- Job: two of these gears mesh to form the oil pump of a rotary vane vacuum pump. One is driven by the rotor shaft, the other idles on a fixed pin. The two must be interchangeable.
- Delivery: about 2.8 L/min at 1,450 rpm against 2.6 bar.
- Chambers: two bores of 27.5 mm, 10 mm deep, with their axes 25 mm apart. Flat faces close both ends.
- Driven position: shaft end of 7.98 mm, with a parallel key 2 mm wide and 8 mm long. The key's top lies 4.8 mm from the axis.
- Idling position: 8 mm ground pin, tolerance m6.
- Environment: mineral oil at 70 to 80 °C, continuous running.
- Quantity: 6,000 a year, two in each pump.

- **Teeth.** 2.8 L/min at 1,450 rpm is 1.93 cm³ a turn. Module 1.25 with 20 teeth suits the 25 mm centres and gives 2π × 1.25² × 20 × 9.94 mm = 1.95 cm³. At a 20° pressure angle, 20 teeth need no undercut.
- **Gaps.** The gear is 9.94 mm wide, which leaves 0.06 mm of end play in the chamber. The tips, at 27.34 mm, run 0.08 mm from the wall. Each tooth is 0.1 mm thinner than half the pitch, so that the pair cannot bind.
- **Bore.** 8.03 mm slides onto the shaft and still turns freely on the m6 pin. The 2 mm keyway reaches 5 mm from the axis and clears the key's top by 0.2 mm. On the idler the same keyway carries oil along the pin.
- **Process.** Sintered steel, with the bore and both end faces ground afterwards. Pressing and sintering hold the width only to about 0.1 mm, more than the whole end play, so an unground gear could jam in its chamber. Teeth and keyway run straight through, so the press forms both in one stroke, and one die serves both positions.

CAD program (build123d, mm):

```python
"""Oil gear."""

import math
from build123d import *

END_PLAY = 0.06
MODULE, TEETH, GEAR_W, GEAR_BORE, BACKLASH, TIP_PLAY = 1.25, 20, 10, 8, 0.1, 0.08
GEAR_D, GEAR_HOLE = MODULE * (TEETH + 2), GEAR_BORE + 0.03
KEYS = {6: (20, 3.5, 2.8), 2: (8, 1.2, 1)}  # DIN 6885 width: length, depth in the shaft, depth in the hub


def keyway(width, bore, length):
    Box(width, bore / 2 + KEYS[width][2], 2 * length, align=(Align.CENTER, Align.MIN, Align.CENTER), mode=Mode.SUBTRACT)


pitch_r = MODULE * TEETH / 2
base, root, tip = pitch_r * math.cos(math.radians(20)), pitch_r - 1.25 * MODULE, GEAR_D / 2 - TIP_PLAY

def involute(r):
    angle = math.acos(min(base / r, 1))
    return math.tan(angle) - angle

def flank(r, side):
    angle = side * ((math.pi * MODULE / 2 - BACKLASH) / (2 * pitch_r) + involute(pitch_r) - involute(r))
    return r * math.cos(angle), r * math.sin(angle)

with BuildSketch() as tooth:
    with BuildLine():
        for side in (-1, 1):
            Line(flank(root - 0.5, side), flank(base, side))
            ThreePointArc(flank(base, side), flank(pitch_r, side), flank(tip, side))
        ThreePointArc(flank(tip, -1), (tip, 0), flank(tip, 1))
        Line(flank(root - 0.5, -1), flank(root - 0.5, 1))
    make_face()
with BuildPart() as gear:
    with BuildSketch():
        Circle(root)
        with PolarLocations(0, TEETH, 90):
            add(tooth.sketch)
    extrude(amount=GEAR_W - END_PLAY, dir=(0, 0, 1))
    Hole(GEAR_HOLE / 2)
    keyway(2, GEAR_BORE, GEAR_W)  # the idler's serves as an oil groove

result = gear.part
```
